- Keeps dust and splashing water (IP54) out of a robot's body, between its flat deck and the hinged lid.
- The lid's edge ends in a flat land, 12 mm wide, with outer sides of 602 x 384 mm.
- When shut, the land stands 2.7 mm above the deck, held there by hinges and buffers.
- Inside the land the deck has a hatch and screws; all must lie within the sealed area.
- One quarter-turn lock at the rear, opposite the hinges, pulls the lid down. It can spare 150 N for the seal.
- The lid is opened for service, and must seal again each time.
- 60 a year; no money for a mould.

With only 150 N at the lock, and about as much again at the hinges, the seal must be soft and narrow. Closed-cell foam that gives 25 kPa when squeezed by a third, on a strip 6 mm wide and about 1.92 m long, pushes back with 0.025 x 6 x 1920 = 290 N, half of it at the lock.

Data sheets state the pressure at a squeeze of 25%; at a third it is about 1.4 times as high. So the foam must be bought with no more than 18 kPa on its sheet. The grade alone, 2A1, is not enough: it runs up to 35 kPa, which would ask 0.035 x 1.4 x 6 x 1920 / 2 = 280 N of the lock.

The strip is 4 mm thick, so the 2.7 mm gap squeezes it by a third. That takes up small waves in the welded lid.

It is glued to the deck, under the middle of the 12 mm land, with 3 mm to spare on both sides, so a lid that hangs a little off centre still meets it. The outside is 596 x 378 mm.

It is laser cut as one closed frame, with rounded corners. This wastes the foam inside, but leaves no joint to leak, and needs no tool.

CAD program (FreeCAD, mm):

```python
"""Lid gasket."""

import FreeCAD as App
import Part
from FreeCAD import Vector

LID_X = 301
LID_Y = 192
LID_LAND, GASKET_T, GASKET_W = 12, 4, 6  # the lid's edge and sill make a flat land, which squeezes soft EPDM sponge (ASTM D1056 2A1, at most 18 kPa at 25%) by a third


def slab(w, h, t, r):
    box = Part.makeBox(w, h, t, Vector(-w / 2, -h / 2, 0))
    corners = [e for e in box.Edges if abs(e.CenterOfMass.z - t / 2) < 1e-4]
    return box.makeFillet(r, corners)


outer = (LID_LAND - GASKET_W) / 2
inner = (LID_LAND + GASKET_W) / 2
t = GASKET_T
r = GASKET_W

frame = slab(2 * (LID_X - outer), 2 * (LID_Y - outer), t, r)
frame = frame.cut(slab(2 * (LID_X - inner), 2 * (LID_Y - inner), t, 3))

result = frame
Part.show(result)
```
